- Sloping rear member of a side frame that carries three dish shelves on a robot.
- Datum: where its middle line meets that of the level top bar.
- Top bar: 30 mm square tube, its end cut 31 degrees off square.
- Bottom rail: 30 mm square tube, level, its top face 665 below the datum. The leg's middle line lands there 354 behind the datum.
- Shelf rims are welded to the leg's inner face, which must be flat and flush with the tubes it joins.
- Load: up to 330 N downward in all from the shelves, with the dishes at their open ends, plus knocks from chairs.
- Wiped daily; in full view.
- 400 a year, the same for both sides.

Flush faces call for the same 30 mm square tube as the neighbours, here S235 with a 1.2 mm wall. Its section of about 135 mm² carries 330 x cos 28° = 291 N along the tube at less than 3 MPa. Across the tube act 330 x sin 28° = 155 N; even all at mid-length they would make 29 N m, about 23 MPa. The wall is there for welding and for knocks.

The slope is 28 degrees from upright, so the middle line is 665 / cos 28° = 753 mm long. The upper end is sawn at 31 degrees, half of the 62 degree turn, so that both tubes show the same cut face and their walls meet. The lower end is sawn at 28 degrees and sits flat on the rail.

Two plain saw cuts need no coping. The tube is welded, dressed and powder coated with the rack.

The part in build123d (millimetres):

```python
"""Leg, built upside down: the datum is the origin, Z runs down the tube's middle line to the rail, and +X points to the rear and up."""

import math
from build123d import *

DECK = 380
TUBE, TUBE_T, TUBE_R = 30, 1.2, 2
RACK_TOP = 1090
LEAN = 28
TOP_MITRE = (90 - LEAN) / 2
LEG_L = (RACK_TOP - DECK - 1.5 * TUBE) / math.cos(math.radians(LEAN))


def box_section(width, depth, radius, wall):
    with BuildSketch() as section:
        RectangleRounded(width, depth, radius)
        RectangleRounded(width - 2 * wall, depth - 2 * wall, radius - wall, mode=Mode.SUBTRACT)
    return section.sketch


def saw_cut(z, mitre):
    """A saw cut through the tube's axis at z, rising toward +x by the mitre."""
    return Plane((0, 0, z), z_dir=(-math.sin(math.radians(mitre)), 0, math.cos(math.radians(mitre))))


with BuildPart() as leg:
    extrude(Plane.XY.offset(-TUBE) * box_section(TUBE, TUBE, TUBE_R, TUBE_T), LEG_L + 2 * TUBE)
    split(bisect_by=saw_cut(0, -TOP_MITRE), keep=Keep.TOP)
    split(bisect_by=saw_cut(LEG_L, LEAN), keep=Keep.BOTTOM)

result = leg.part
```
